- Closes the front of a syringe drive and carries the ring on which the syringe seats.
- Datum: the drive's axis; x = 0 at the block's front plane, positive backward; z up.
- Seat ring: spigot 8.04 mm across, 4.7 mm long, pressed in from the front.
- Two 2 mm guide rods at y = ±5.6, z = 2.5. Their ends stand at x = 1 and must support the block. They must pull out for service.
- Two 2 mm release rods slide through at y = ±6.4, z = −6.7.
- The carriage's face comes to x = 6 and needs 1 mm to spare.
- Two housing shells leave a room 17 mm wide, from z = −11.5 to 5.7. Their M2 screws come in from both sides at x = 2.5, z = −9.5.
- Load: 34 N backward from the syringe's clamp; 25 N down from a hand.
- Annual quantity: 60.

Five bores have to line up with the rods and the drive's axis, so I mill the block from 6061-T6 bar with all of them in one set-up. It is 5 mm thick, which leaves the carriage its 1 mm, and 17 × 16.8 mm, which fills the room between the shells.

The guide rods enter blind 2.05 mm holes, 4 mm deep. The 1 mm floor rests on their ends and passes the clamp's force to them. At 17 N a rod, the floor's shear is 17/(π × 2 × 1) = 2.7 MPa. The rods are not bonded here, so the block pulls off.

The release rods run in 2.1 mm through holes. The centre bore is 8 mm, a 0.04 mm press for the ring, with a chamfered mouth at the front. The thinnest wall between it and a guide hole is 0.8 mm, at that hole's chamfer. An M2 thread in each side takes the shells' screws.

The part in OpenSCAD (millimetres):

```openscad
// End block, drawn lying on its front plane: x, y and z here are the brief's y, z and x.
//
// The constants' places along the drive, such as NOSE, count from a point 80 mm behind that plane.

$fn = 96;
EPS = 0.01;

SIDES = [-1, 1];
PITCH = 0.4;  // M2, ISO 261 coarse
BOND = 0.05;
LEAD_IN = 0.3;
HEAD_W = 20;
BELLY = 13;
WALL = 1.5;
INNER = HEAD_W / 2 - WALL;
FLOOR = WALL - BELLY;
NOSE = -80;
NOSE_SCREW = [-77.5, -9.5];
SHELL_THREAD = 4.2;
STROKE = 30;
OVERRUN = 1;
END_BLOCK_T = 5;
END_BLOCK_Z = [FLOOR + 0.2, 5.5];
END_BLOCK_R = 0.6;
CARRIAGE_L = 12;
CARRIAGE_X = NOSE + END_BLOCK_T + OVERRUN;
RETAINER_T = 1;
FRAME_FRONT = CARRIAGE_X + CARRIAGE_L + STROKE + OVERRUN + 2 + RETAINER_T;
GUIDES = [for (s = SIDES) [s * 5.6, 2.5]];
GUIDE_D = 2;
GUIDE_L = 56;
GUIDE_SEAT = 5;
GUIDE_X = FRAME_FRONT + GUIDE_SEAT - GUIDE_L;  // the end block stands on the rods' ends
RODS = [for (s = SIDES) [s * 6.4, -6.7]];
ROD_D = 2;
NOSE_SPIGOT = 8;

// A drilled hole up from z = 0, with the drill's 118 degree cone.
module drilled(d, depth) {
    rotate_extrude()
        polygon([[0, -EPS], [d / 2, -EPS], [d / 2, depth], [0, depth + 0.3 * d]]);
}

// A 45 degree chamfer at a hole's mouth.
module lead_in(d) {
    translate([0, 0, -EPS])
        cylinder(h = 2 * LEAD_IN + EPS, r1 = d / 2 + LEAD_IN + EPS, r2 = d / 2 - LEAD_IN);
}

// A blind thread, drilled three pitches deeper.
module tapped(d, depth) {
    translate([0, 0, -EPS])
        cylinder(h = depth + EPS, d = d);
    drilled(d - PITCH, depth + 3 * PITCH);
}

module end_block_outline() {
    translate([0, (END_BLOCK_Z[0] + END_BLOCK_Z[1]) / 2])
        offset(r = END_BLOCK_R)
            square([2 * (INNER - END_BLOCK_R),
                    END_BLOCK_Z[1] - END_BLOCK_Z[0] - 2 * END_BLOCK_R], center = true);
}

difference() {
    linear_extrude(END_BLOCK_T)
        difference() {
            end_block_outline();
            circle(d = NOSE_SPIGOT);
            for (at = RODS)
                translate(at) circle(d = ROD_D + 0.1);
        }

    lead_in(NOSE_SPIGOT);

    for (at = GUIDES) {
        translate([at[0], at[1], GUIDE_X - NOSE])
            cylinder(h = END_BLOCK_T, d = GUIDE_D + BOND);
        translate([at[0], at[1], END_BLOCK_T])
            mirror([0, 0, 1]) lead_in(GUIDE_D);
    }

    for (s = SIDES)
        translate([s * INNER, NOSE_SCREW[1], NOSE_SCREW[0] - NOSE])
            rotate([0, -90 * s, 0]) tapped(2, SHELL_THREAD);
}
```
